Design the fixed jaw of a hand-tightened clamp that grips the warp of a children's loom.

- It stands on a plate 152 mm wide, with its rear face level with the plate's rear edge. Two 3.5 mm wood screws come up 12 mm through the plate, at 38 mm either side of centre and 9.5 mm ahead of that edge.
- Two M5 × 50 carriage bolts pass through it from the front, 66.5 mm either side of centre and 9.5 mm above the plate. Heads are 13.5 mm across; necks are 5 mm square and 3.5 mm long. They must not turn as the nuts are tightened, and need 30 mm free behind the rear face.
- The loose jaw presses a round nose of 6 mm radius, centred at bolt height, against the yarn with 1,000 N in all.
- Yarn is 1.4 mm thick and must not be cut or creased.
- Quantity: 3,000 a year.

A planed maple strip 152 × 19 × 19 mm leaves 31 mm of bolt behind it. The bolt holes are 4.9 mm, a drive fit for the shank. The necks measure about 6.2 mm over their rounded corners, so they bite into the wood and cannot turn. Under each head 500 N spreads over some 119 mm², or 4.2 MPa.

A groove along the rear face, 2 mm deep, bends the yarn round the nose. Its radius is 10 mm. With the nose's own 6 mm radius, 1 mm of squeezed yarn at the floor would leave only 0.7 mm at the lips and crease the cloth there. At R10 the lips keep 1.8 mm.

The groove runs right through, so the router cuts it in one pass. Screw pilots are 2.5 mm and 14 mm deep, and the long edges are R2.

The model, in CadQuery:

```python
"""Front beam. The fixed jaw. Its origin lies on the front face, level with the bolts."""

import cadquery as cq

WIDTH = 152
RAIL = 19
RAIL_X = (WIDTH - RAIL) / 2
JAW_H, JAW_R = 19, 2
BEAM_T = 19
RIB_BITE = 2
BED_D = 20  # the beam's groove is flatter than the loose jaw's nose, so that its lips don't crease the cloth
SHANK_HOLE = 4.9  # a drive fit in the front beam
SCREW_X = 38
PILOT_D = 2.5
PILOT_DEPTH = 14
SIDES = (-1, 1)

beam = (
    cq.Workplane("YZ")
    .center(BEAM_T / 2, 0)
    .rect(BEAM_T, JAW_H)
    .extrude(WIDTH / 2, both=True)
    .edges("|X")
    .fillet(JAW_R)
)

groove = (
    cq.Workplane("YZ")
    .center(BEAM_T - RIB_BITE + BED_D / 2, 0)
    .circle(BED_D / 2)
    .extrude(WIDTH / 2, both=True)
)

shank_holes = (
    cq.Workplane("XZ")
    .rarray(2 * RAIL_X, 1, 2, 1)
    .circle(SHANK_HOLE / 2)
    .extrude(-BEAM_T)
)

pilots = (
    cq.Workplane("XY", origin=(0, BEAM_T / 2, -JAW_H / 2))
    .pushPoints([(s * SCREW_X, 0) for s in SIDES])
    .circle(PILOT_D / 2)
    .extrude(PILOT_DEPTH)
)

result = beam.cut(groove).cut(shank_holes).cut(pilots)
```
